- Core of a sealed servo: houses motor and electronics, carries gear pins and an output bearing. 2,000 a year.
- Datum: middle of its foot, x lengthwise. Must pass a 41 × 20.5 mm opening.
- Motor: 17.4 × 18, x = 10, front at z 20.1, M1.6 screws at y ±5.8; 5.5 W of heat. Its 4.4 mm pinion reaches z 24.7 and meets a 14.8 mm wheel at x = 1.
- Gear pins: 2.01 across, x = 1 and 10; thrust washers at z 22.6 and 28.2. The gear at x = 10 has a 7.7 mm recess underneath.
- Output bearing: bore 6, width 2.5, x = -10, underside at z 24.7; 183 N sideways. A 3 mm sensor shaft passes through it.
- Top case: joint at z 23, oval register of radius 8.75 about x = ±10, 2.4 deep.
- Bottom cover: oval lip of radius 8.72, 1.2 high, with an O-ring of 0.6 mm cord round it.
- Potentiometer, which owns the sensor shaft: flange at z 20.1, x = -10; 4 mm pilot, M1.6 screws from below at y ±6.2.
- Main board: 0.8 thick, top at z 1.3; M1.6 screws from below at (-3.1, ±6.1).
- Lead: leaves at the foot of the end wall at x = -20, in a rubber boot whose 6.1 × 4.9 mm neck is squeezed by 0.25 on every side.
- Screws: M2 right through at (±17.8, ±7.8); M1.6 from the top case at (-3.1, ±7.8).

The motor's heat and the accurate gear centres both point to one piece of aluminium. I mill it from 6061-T6 bar and anodise it, with the gear deck left in the solid. The lip, both pin seats and the bearing post are then cut in one set-up.

The motor bore is 17.45 mm, a gap that thermal compound fills. Seven outside grooves, 0.4 deep, add cooling surface and leave 0.87 mm of wall beside the bore.

The second pin stands right over the motor pinion, so a 7.2 mm tower bridges the pinion and fits inside that gear's recess. One side is cut away to let the first wheel in. Each pin seat has a shoulder to press against and a vent below.

The bearing post is hollow for the sensor shaft. At its foot, 183 N × 4.35 mm on a 6.8/4 mm ring gives 29 MPa. The lip is 2.2 high, 0.2 short of the register's floor, so the joint face closes first.

The part in build123d (millimetres):

```python
"""Middle case."""

import math
from collections import namedtuple
from build123d import *

LENGTH, WIDTH = 40, 20
CORNER = 0.8  # chamfer of the upright corners
COVER_H, MIDDLE_H = 2, 23
GROOVES, GROOVE_W, GROOVE_PITCH, GROOVE_DEPTH = 7, 1.2, 2.35, 0.4
GROOVE_H = 4.7  # lower flank of the lowest groove, above the middle case's foot
LEAD_IN = 0.3  # chamfer of bores and spigots
OUTPUT_X = -10
CENTRE_X, MOTOR_X = 1, 10  # centre pin; motor and tower pin
TOP_SCREW_X = -3.1
TOP_SCREW_Y = 7.8
CASE_SCREW_X = 17.8
CASE_SCREW_Y = 7.8
BOARD_SCREW_Y = 6.1  # from below, in the ribs that take the top screws
Screw = namedtuple("Screw", "d pitch clear head_d head_h")
M16 = Screw(1.6, 0.35, 1.8, 3, 1.6)
M2 = Screw(2, 0.4, 2.2, 3.8, 1.2)  # low head
TOP_TAP = 4.4
BOARD_TAP = 4
TAP_RUN_OUT = 1.2
SEAT_R = 8.75
SEAT_PLAY = 0.015
LIP_H = 2.2
LIP_SLOT_W = 2.2
SEAL_R = 9.55
SEAL_H = 0.43
BAY_R, BAY_FILLET = 8.5, 3.2  # electronics bay, open to the motor's bore
SCREW_BOSS_R, POCKET_R = 1.6, 1.6
DECK_SUNK, DECK_T, TRAY_R = 2.9, 1.5, 7.7
DECK_H = MIDDLE_H - DECK_SUNK
THRUST_D, THRUST_H, DECK_RIB_W = 4.6, 2.5, 3.4  # the boss under gear 1, and as high a rib for the potentiometer's screws
TOWER_D, TOWER_H, TOWER_CUT_R = 7.2, 8.1, 7.55  # bridges the motor pinion
CHAMBER_D, CHAMBER_H, PILOT_H = 4.8, 4.9, 1.2  # the pinion's room in the tower, and the motor's pilot
POST_D, POST_SHOULDER_H = 6.8, 4.6  # carries the lower bearing
Bearing = namedtuple("Bearing", "bore d w")
BEARING = Bearing(6, 10, 2.5)  # an open MR106, static rating 218 N against 183 N
RING_PLAY = 0.01
POST_SEAT = BEARING.bore - RING_PLAY
POST_H = POST_SHOULDER_H + BEARING.w - 0.1
PIN_SEAT = 2
CENTRE_PIN_H, TOWER_PIN_H = 0.5, 5.5  # the shoulders that the gear pins are pressed down to, above the deck's underside
PIN_VENT, PIN_EDGE = 1.5, 0.15
MOTOR_BORE = 17.45
MOTOR_NOSE_D = 5
MOTOR_SCREW_Y = 5.8
POT_SCREW_Y = 6.2
POT_BUSH_D = 4
BOARD_T = 0.8
BOARD_Z = 2.5
NOTCH_W = 5.6
NOTCH_H = 4.4
UP = (Align.CENTER, Align.CENTER, Align.MIN)
DOWN = (Align.CENTER, Align.CENTER, Align.MAX)
CASE_SCREWS = [(sx * CASE_SCREW_X, sy * CASE_SCREW_Y) for sx in (-1, 1) for sy in (-1, 1)]
TOP_SCREWS = [(TOP_SCREW_X, s * TOP_SCREW_Y) for s in (-1, 1)]
BOARD_SCREWS = [(TOP_SCREW_X, s * BOARD_SCREW_Y) for s in (-1, 1)]
MOTOR_SCREWS = [(MOTOR_X, s * MOTOR_SCREW_Y) for s in (-1, 1)]
POT_SCREWS = [(OUTPUT_X, s * POT_SCREW_Y) for s in (-1, 1)]
PIN_PLACES = [(CENTRE_X, 0), (MOTOR_X, 0)]
BOARD_SEAT_H = BOARD_Z + BOARD_T - COVER_H


def level(z):
    return Plane.XY.offset(z)


def rims(part, z, radius):
    """The round edges of that radius at height z."""
    return part.edges().filter_by(GeomType.CIRCLE).filter_by(lambda e: abs(e.radius - radius) < 1e-4 and abs(e.center().Z - z) < 1e-4)


def case_outline(inset=0):
    with BuildSketch() as outline:
        Rectangle(LENGTH - 2 * inset, WIDTH - 2 * inset)
        chamfer(outline.vertices(), CORNER - inset * (2 - math.sqrt(2)))
    return outline.sketch


def oval(radius):
    with BuildSketch() as outline:
        SlotCenterToCenter(MOTOR_X - OUTPUT_X, 2 * radius)
    return outline.sketch


def screw_notches(width):
    """Slots from the top screws out through the sides."""
    with BuildSketch() as notches:
        with Locations(*[(x, y + math.copysign(width, y)) for x, y in TOP_SCREWS]):
            SlotCenterToCenter(2 * width, width, rotation=90)
    return notches.sketch


def bay_outline():
    """The bay, with a rib on each side for the top screws and the board's."""
    with BuildSketch() as bay:
        add(oval(BAY_R - BAY_FILLET))
        with Locations(*BOARD_SCREWS):
            Circle(SCREW_BOSS_R + BAY_FILLET, mode=Mode.SUBTRACT)
        offset(amount=BAY_FILLET)
    return bay.sketch


def deck_tray():
    """The two rooms in the deck, either side of the rib that carries the post and the potentiometer's screws."""
    with BuildSketch() as tray:
        add(oval(TRAY_R))
        with Locations((OUTPUT_X, 0)):
            Rectangle(DECK_RIB_W, WIDTH, mode=Mode.SUBTRACT)
            Circle(POST_D / 2, mode=Mode.SUBTRACT)
        fillet([v for v in tray.vertices() if abs(v.Y) > POST_D and abs(v.X - OUTPUT_X) < DECK_RIB_W], POCKET_R)
    return tray.sketch


floor, lip_top, tower_top = DECK_H + DECK_T, MIDDLE_H + LIP_H, DECK_H + TOWER_H
with BuildPart() as case:
    extrude(case_outline(), MIDDLE_H)
    with BuildSketch(*[level(GROOVE_H + k * GROOVE_PITCH) for k in range(GROOVES)]):
        Rectangle(LENGTH + 1, WIDTH + 1)
        add(case_outline(GROOVE_DEPTH), mode=Mode.SUBTRACT)
    extrude(amount=GROOVE_W, mode=Mode.SUBTRACT)
    # lip that locates the top case, and the tray inside it
    extrude(oval(SEAT_R - SEAT_PLAY), lip_top)
    chamfer(case.edges().group_by(Axis.Z)[-1], LEAD_IN)
    for outline, h in ((oval(TRAY_R), THRUST_H), (deck_tray(), DECK_T)):
        with BuildSketch(level(DECK_H + h)):
            add(outline)
        extrude(amount=TOWER_H, mode=Mode.SUBTRACT)
    with BuildSketch(level(MIDDLE_H)):
        add(screw_notches(LIP_SLOT_W))
    extrude(amount=LIP_H, mode=Mode.SUBTRACT)
    # tower over the motor pinion, cut open toward gear 1, and that gear's boss
    with Locations((MOTOR_X, 0, floor)):
        Cylinder(TOWER_D / 2, tower_top - floor, align=UP)
    with Locations((CENTRE_X, 0, floor)):
        Cylinder(TOWER_CUT_R, TOWER_H, align=UP, mode=Mode.SUBTRACT)
        Cylinder(THRUST_D / 2, THRUST_H - DECK_T, align=UP)
    # post for the lower bearing, reamed through for the potentiometer's pilot
    with Locations((OUTPUT_X, 0, DECK_H)):
        Cylinder(POST_D / 2, POST_SHOULDER_H, align=UP)
        Cylinder(POST_SEAT / 2, POST_H, align=UP)
        Cylinder(POT_BUSH_D / 2, POST_H, align=UP, mode=Mode.SUBTRACT)
    chamfer(rims(case, DECK_H + POST_H, POST_SEAT / 2), LEAD_IN)
    # electronics bay, motor bore with its pilot and pinion chamber, and the rebates for cover and seal
    extrude(bay_outline(), DECK_H, dir=(0, 0, 1), mode=Mode.SUBTRACT)
    with Locations((MOTOR_X, 0)):
        for d, h in ((MOTOR_BORE, 0), (MOTOR_NOSE_D, PILOT_H), (CHAMBER_D, CHAMBER_H)):
            Cylinder(d / 2, DECK_H + h, align=UP, mode=Mode.SUBTRACT)
    chamfer(rims(case, DECK_H, MOTOR_NOSE_D / 2) + rims(case, DECK_H, POT_BUSH_D / 2), PIN_EDGE)
    extrude(oval(SEAT_R), BOARD_SEAT_H, mode=Mode.SUBTRACT)
    extrude(oval(SEAL_R), SEAL_H, mode=Mode.SUBTRACT)
    # seats of the gear pins, each with a shoulder and a vent
    for at, shoulder, top in zip(PIN_PLACES, (CENTRE_PIN_H, TOWER_PIN_H), (THRUST_H, TOWER_H)):
        with Locations((*at, DECK_H + top)):
            Cylinder(PIN_SEAT / 2, top - shoulder, align=DOWN, mode=Mode.SUBTRACT)
            Cylinder(PIN_VENT / 2, top, align=DOWN, mode=Mode.SUBTRACT)
        chamfer(rims(case, DECK_H + top, PIN_SEAT / 2), PIN_EDGE)
    # notch for the lead's boot
    with Locations((-LENGTH / 2, 0)):
        Box(NOTCH_W, NOTCH_W, NOTCH_H, align=UP, mode=Mode.SUBTRACT)
    # screw holes
    with Locations(*CASE_SCREWS):
        Cylinder(M2.clear / 2, MIDDLE_H, align=UP, mode=Mode.SUBTRACT)
    for places, d in ((MOTOR_SCREWS, M16.clear), (POT_SCREWS, M16.d)):
        with Locations(*[(*at, DECK_H) for at in places]):
            Cylinder(d / 2, THRUST_H, align=UP, mode=Mode.SUBTRACT)
    with Locations(*[(*at, floor) for at in TOP_SCREWS]):
        Cylinder(M16.clear / 2, MIDDLE_H - floor, align=UP, mode=Mode.SUBTRACT)
    for places, z, depth, way in ((TOP_SCREWS, floor, TOP_TAP, DOWN), (BOARD_SCREWS, BOARD_SEAT_H, BOARD_TAP, UP)):
        with Locations(*[(*at, z) for at in places]):
            Cylinder(M16.d / 2, depth, align=way, mode=Mode.SUBTRACT)
            Cylinder((M16.d - M16.pitch) / 2, depth + TAP_RUN_OUT, align=way, mode=Mode.SUBTRACT)

result = case.part
```
